Two small centrifuges sit side by side under the deck of an enclosed bench robot. They need one hinged splash cover through which a pipette can work. Datum: deck top, midway between the rotor axes; x to the right, y to the rear.

- The rotor axes are at y = ±70. Each bowl opening is 114 mm across.
- Each rotor holds six tubes on a 32.5 mm radius and can stop at any angle. The pipette reaches only 1.5 mm to the right of the axes. It needs 10 mm free all round a tube's centre.
- Two hinge blocks at y = ±60 have slots 24.4 mm wide and a 3 mm pin at x = 73, 4.5 above the deck. The blocks begin 3 to the left of the pin, and their slots end 4.5 to its right. They rise 4 above the pin and stop the cover at 108°.
- The cover rests on a 1.5 mm bumper at x = -62.
- Room: x from -81, y within ±152. The pipette's lowest wide part passes 9 above the deck.
- It is lifted with one finger, wiped with 70% alcohol and lit with 254 nm UV.
- 300 a year.

The cover has to close two bowls yet leave every tube within the pipette's reach. I mill it from 6 mm polycarbonate sheet. At 300 a year a flat part needs no mould, and polycarbonate stands knocks and alcohol better than acrylic. It does not stand 254 nm UV for good: its skin yellows, turns brittle and then cracks. So the cover is a wearing part. Look it over at every service, above all at the tongues, and change it at the first crack.

At 134 x 278 mm it laps the bowl openings by at least 10 mm. Its top is 7.5 above the deck, 1.5 below the passing pipette.

Each rotor gets a T-shaped opening. The 26 x 96 mm bar uncovers tubes in front of and behind the axis, and the stem uncovers one on the left. Nothing is cut on the right, where the pipette cannot go. The rotor turns the other tubes to these places. The slots leave 13 mm each side of a tube's centre.

Two tongues, 23.6 wide, enter the hinge blocks with 0.4 a side. The pin bore of 3.1 leaves 1.45 mm of plastic above and below. The cover's main edge stays 6 mm from the pin, so it clears the blocks when it swings up.

The part in FreeCAD (millimetres):

```python
"""Recovery cover. Its x and y are counted from the brief's datum, but the deck top lies at z = 172.
SPINNERS and place are in the robot's own coordinates; only the difference between them counts."""

import math

import FreeCAD as App
import Part
from FreeCAD import Vector

REAR = Vector(0, 1, 0)
UP = Vector(0, 0, 1)
DECK_Z = 172
SPINNERS = [Vector(167, -50, 0), Vector(167, -190, 0)]  # the recovery centrifuges
LID_Z = DECK_Z + 1.5
LID_T = 6
HINGE_Z = LID_Z + LID_T / 2

# place, width to the hinge side, length, corner radius, hinges along the length
place, w, length, r, hinges = Vector(167, -120, 0), 134, 278, 45, (-60, 60)


def outline(*corners):
    """A polygon with square corners; a corner's third number is its radius."""
    points = [Vector(u, v, 0) for u, v, _ in corners]
    arcs = []
    for i, (_, _, radius) in enumerate(corners):
        p = points[i]
        back = (points[i - 1] - p).normalize()
        ahead = (points[(i + 1) % len(points)] - p).normalize()
        middle = p + (back + ahead) * (radius * (1 - math.sqrt(0.5)))
        arcs.append((p + back * radius, middle, p + ahead * radius))
    edges = []
    for i, arc in enumerate(arcs):
        edges.append(Part.Arc(*arc).toShape())
        edges.append(Part.LineSegment(arc[2], arcs[(i + 1) % len(arcs)][0]).toShape())
    return Part.Face(Part.Wire(edges))


# the lid's outline, with a hinge pad at each hinge
side = w / 2
pad_end = side + 1.5 * LID_T
corners = [(-side, -length / 2, r), (side, -length / 2, r)]
for y in hinges:
    corners += [
        (side, y - 23.6 / 2, 2.1),
        (pad_end, y - 23.6 / 2, 2.5),
        (pad_end, y + 23.6 / 2, 2.5),
        (side, y + 23.6 / 2, 2.1),
    ]
corners += [(side, length / 2, r), (-side, length / 2, r)]
lid = outline(*corners).extrude(UP * LID_T)
lid.translate(UP * LID_Z)

tee = outline((-13, -48, 4), (13, -48, 4), (13, 48, 4), (-13, 48, 4), (-13, 13, 4), (-50, 13, 4), (-50, -13, 4), (-13, -13, 4))
opening = tee.extrude(UP * 3 * LID_T)
openings = [opening.translated(spinner - place + UP * (LID_Z - LID_T)) for spinner in SPINNERS]

hinge_bore = Part.makeCylinder(3.1 / 2, 2 * length, Vector(side + LID_T, -length, HINGE_Z), REAR)

result = lid.cut(openings).cut(hinge_bore)
Part.show(result)
```
